This is the left sole of a 2 kg table-top walking robot, which at times stands on this foot alone. Datum: the top face, below the middle of the ankle's roll axis; u outward, y to the rear.

- Ankle bracket on top: holes for 3.5 mm tapping screws at u 5, y ±26, and for 2 mm dowels at u 5, y ±20. Its base is 6 mm thick with packing.
- Two servo mounts, 7 mm wide with 2 mm bases: 2.9 mm tapping screws at (61.5, -16.5), (61.5, -22.5), (13.5, 6) and (13.5, 12); 2 mm dowels at (61.5, -12) and (13.5, 1.5).
- All dowels are 10 mm long and end flush with those bases.
- A 30 mm servo horn turns about u 47.5, 10 mm above the face. With its link it fills y 5 to 18. The link's wire ends 5 mm past its pin in the horn; at the ankle's full roll of 12° that pin is 1.9 mm below the face and the wire's end 6.9 mm.
- While this foot stands alone, the centre of mass stays within u -8 to 5 and y ±30.
- The other foot needs everything beyond u -20.
- Dry tables; one a year.

The sole must reach past the centre of mass on every side and carry both servo mounts. I make it 82 x 122 mm, from u -15.5 to 66.5 and y -58 to 64. The outer edge is 1.5 mm beyond the outer mount, and about 28 mm of sole remains in front of the centre of mass at its furthest.

For a single piece I rout 10 mm HDPE board. It is tough, and tapping screws hold in it without inserts: pilots of 2.7 and 2.2 mm, right through. The dowel holes are 1.9 mm for a press fit, 4 mm deep under the bracket and 8 mm under the mounts, so that 10 mm dowels end flush. Each hole has a 0.3 mm lead-in at the top.

The horn dips 15 - 10 = 5 mm below the top face, and the end of the link's wire 6.9 mm. A well of 27.5 x 16 mm, 7.5 mm deep, clears the horn by 2.5 mm but the wire by only 0.6 mm, so the wire must not end more than 5 mm past its pin. The well leaves a 2.5 mm floor, so the sole stays unbroken. Its corners have a 3.5 mm radius, which a 6 mm cutter can follow.

The model, in build123d:

```python
"""Left foot. x is u. z = 0 is the underside, so the brief's datum, on the top face, is at z = 10."""

from collections import namedtuple
from build123d import *

BOARD = 10
FOOT_W, FOOT_L, FOOT_U, FOOT_Y = 82, 122, 25.5, 3
EDGE_BREAK = 0.3
LEAD_IN = 0.3  # at the mouth of a hole
DOWEL_L = 10
DOWEL_PRESS = 1.9
HORN_WELL_U, HORN_WELL_Y, HORN_WELL_R = (35, 62.5), (3.5, 19.5), 3.5  # room for the roll horn and its link
HORN_WELL_DEPTH = 7.5
SHEET = 2
PACK_LAYERS = 2
ALU = 2
BRACKET_SCREW_Y = 26
BRACKET_PIN_Y = 20
ANKLE_BRACKET_U = 5
LUG_Z = 26.5
LUG_T = 2.5
LUG_PITCH = (48, 10)
ROLL_SERVO_U = 37.5
ROLL_SERVO_Y = -33
MOUNT_BASE = 2
MOUNT_FEET = (10, 16)
MOUNT_PIN = 5.5
PILOT_35, PILOT_29 = 2.7, 2.2  # for the tapping screws
LUG_FRONT, LUG_BACK = ROLL_SERVO_Y + LUG_Z, ROLL_SERVO_Y + LUG_Z + LUG_T
OUTER_LUG, INNER_LUG = ROLL_SERVO_U + LUG_PITCH[0] / 2, ROLL_SERVO_U - LUG_PITCH[0] / 2
MOUNT_SCREWS = [(OUTER_LUG, LUG_FRONT - k) for k in MOUNT_FEET] + [(INNER_LUG, LUG_BACK + k) for k in MOUNT_FEET]
MOUNT_PINS = [(OUTER_LUG, LUG_FRONT - MOUNT_PIN), (INNER_LUG, LUG_BACK + MOUNT_PIN)]
HORN_WELL_AT = (sum(HORN_WELL_U) / 2, sum(HORN_WELL_Y) / 2)
HORN_WELL_SIZE = (HORN_WELL_U[1] - HORN_WELL_U[0], HORN_WELL_Y[1] - HORN_WELL_Y[0])
UP = (Align.CENTER, Align.CENTER, Align.MIN)
Drilled = namedtuple("Drilled", "x y d faces depth reamed", defaults=((), None, False))


def drill_plate(blank, holes, low, high):
    with BuildPart() as plate:
        add(blank)
        for x, y, d, faces, depth, _ in holes:
            for face in faces or (1,):
                with Locations(Plane((x, y, high if face > 0 else low), z_dir=(0, 0, face))):
                    if faces:
                        CounterSinkHole(d / 2, d / 2 + LEAD_IN, depth, 90)
                    else:
                        Hole(d / 2)
    return plate.part


def deck_holes(u, face, base, pilot_depth=None):
    """Pilots and dowel holes for a servo's mounts on top, and for a bracket at u on that face, whose base is so thick with its packing."""
    return [
        *[Drilled(u, k * BRACKET_SCREW_Y, PILOT_35, (face,), pilot_depth) for k in (-1, 1)],
        *[Drilled(u, k * BRACKET_PIN_Y, DOWEL_PRESS, (face,), DOWEL_L - base) for k in (-1, 1)],
        *[Drilled(*at, PILOT_29, (1,)) for at in MOUNT_SCREWS],
        *[Drilled(*at, DOWEL_PRESS, (1,), DOWEL_L - MOUNT_BASE) for at in MOUNT_PINS],
    ]


def foot_holes(side):
    return [hole._replace(x=side * hole.x) for hole in deck_holes(ANKLE_BRACKET_U, 1, ALU + PACK_LAYERS * SHEET)]


with BuildPart() as foot:
    with Locations((FOOT_U, FOOT_Y)):
        Box(FOOT_W, FOOT_L, BOARD, align=UP)
    chamfer(foot.edges().group_by(Axis.Z)[-1], EDGE_BREAK)
    with BuildSketch(Plane.XY.offset(BOARD)), Locations(HORN_WELL_AT):
        RectangleRounded(*HORN_WELL_SIZE, HORN_WELL_R)
    extrude(amount=-HORN_WELL_DEPTH, mode=Mode.SUBTRACT)

result = drill_plate(foot.part, foot_holes(1), 0, BOARD)
```
